A gripper's arm hangs on two short pins, one in each housing wall. 1,200 are needed a year. Depths count inward from the wall's outer face.

- Wall: 13 mm thick, with a plain 10 mm bore.
- Arm plate: from 13.1 to 21.7 mm. Its needle bearing lies from 13.1 to 21.1 mm, is 8 mm under the needles and has no inner ring.
- A part moves past at 21.8 mm and must not be touched.
- A flat cover is screwed over the outer face afterwards.
- Load: 2,000 N across the pin. The arm swings 22.5° and back, three million times, in grease.
- The pin must come out again from the outside, where its inner end cannot be reached.

The needles run directly on the pin, so its journal must be hard, while a thread for pulling it out should stay soft. Case-hardened 16MnCr5 gives both. The pin is turned, hardened at the journal and ground.

The body is 9.98 mm across and 12.4 mm long, a close sliding fit in the wall. The journal is 8 mm across and 8.6 mm long, so it runs under the needles and stops short of the moving part. The load acts 4.5 mm from the journal's root, where bending is 2,000 × 4.5/50 = about 180 MPa. A 0.5 mm fillet softens that corner.

Nothing is pressed or clipped. The cover keeps the pin in, 0.2 mm from its outer end. An M4 thread 7 mm deep in the outer end takes any M4 screw as a puller.

The model, in OpenSCAD:

```openscad
// Pivot pin. Lies between its bearing and the flat cover; the thread is for drawing it out.
//
// z = 0 is the pin's outer end, 0.2 mm inside the wall's outer face, and Z points inward.

$fn = 96;

SQUARE = 55;  // between the outer faces of the two housing walls
HALF = SQUARE / 2;
LEAD = 0.5;  // lead-in of bores and spigots
SMALL_LEAD = 0.3;
THREAD_D = 4;
THREAD_PITCH = 0.7;
TAP_DRILL = 3.3;
DRILL_POINT = 140;
SLOT_W = 29;
PIVOT_D = 10;
PIVOT_FIT = 0.02;
PIVOT_TAP_DEPTH = 7;
ARM_T = 8.6;
SIDE_PLAY = 0.1;
ARM_W = SLOT_W - 2 * SIDE_PLAY;
JOURNAL_D = 8;
JOURNAL_ROOT = 0.5;
END_PLAY = 0.2;
ROLLER_Y = ARM_W / 2 + JOURNAL_ROOT;
ROLLER_L = HALF - END_PLAY - ROLLER_Y;
eps = 0.01;

// A round piece about Z, from the (diameter, z) corners of its half section.
module round_piece(corners) {
    rotate_extrude()
        polygon([for (c = corners) [c[0] / 2, c[1]]]);
}

function point_of(d) = d / 2 / tan(DRILL_POINT / 2);

// A blind thread is drilled three pitches deeper than it is tapped.
function drill_depth(depth, pitch) = depth + 3 * pitch;

// Cuts upward from z = 0.
module tapped_hole(d, pitch, core, depth, lead = SMALL_LEAD) {
    floor_z = drill_depth(depth, pitch);
    round_piece([
        [0, -eps],
        [d + 2 * lead, -eps],
        [d + 2 * lead, 0],
        [d, lead],
        [d, depth],
        [core, depth],
        [core, floor_z],
        [0, floor_z + point_of(core)]
    ]);
}

// The fillet between the shoulder and the journal, as (diameter, z) corners.
function journal_root(shoulder, steps = 24) = [
    for (i = [0 : steps])
        let (a = 270 - 90 * i / steps)
        [JOURNAL_D + 2 * JOURNAL_ROOT * (1 + cos(a)), shoulder + JOURNAL_ROOT * (1 + sin(a))]
];

// The (diameter, z) corners of a pin's journal for an HN0808, from the body's chamfer to the end.
function journal(body_d, shoulder, end) = concat(
    [[body_d, shoulder - SMALL_LEAD], [body_d - 2 * SMALL_LEAD, shoulder]],
    journal_root(shoulder),
    [[JOURNAL_D, end - LEAD], [JOURNAL_D - 2 * LEAD, end], [0, end]]
);

d = PIVOT_D - PIVOT_FIT;

difference() {
    round_piece(concat(
        [[0, 0], [d - 2 * SMALL_LEAD, 0], [d, SMALL_LEAD]],
        journal(d, ROLLER_L, ROLLER_L + ARM_T)
    ));
    tapped_hole(THREAD_D, THREAD_PITCH, TAP_DRILL, PIVOT_TAP_DEPTH);
}
```
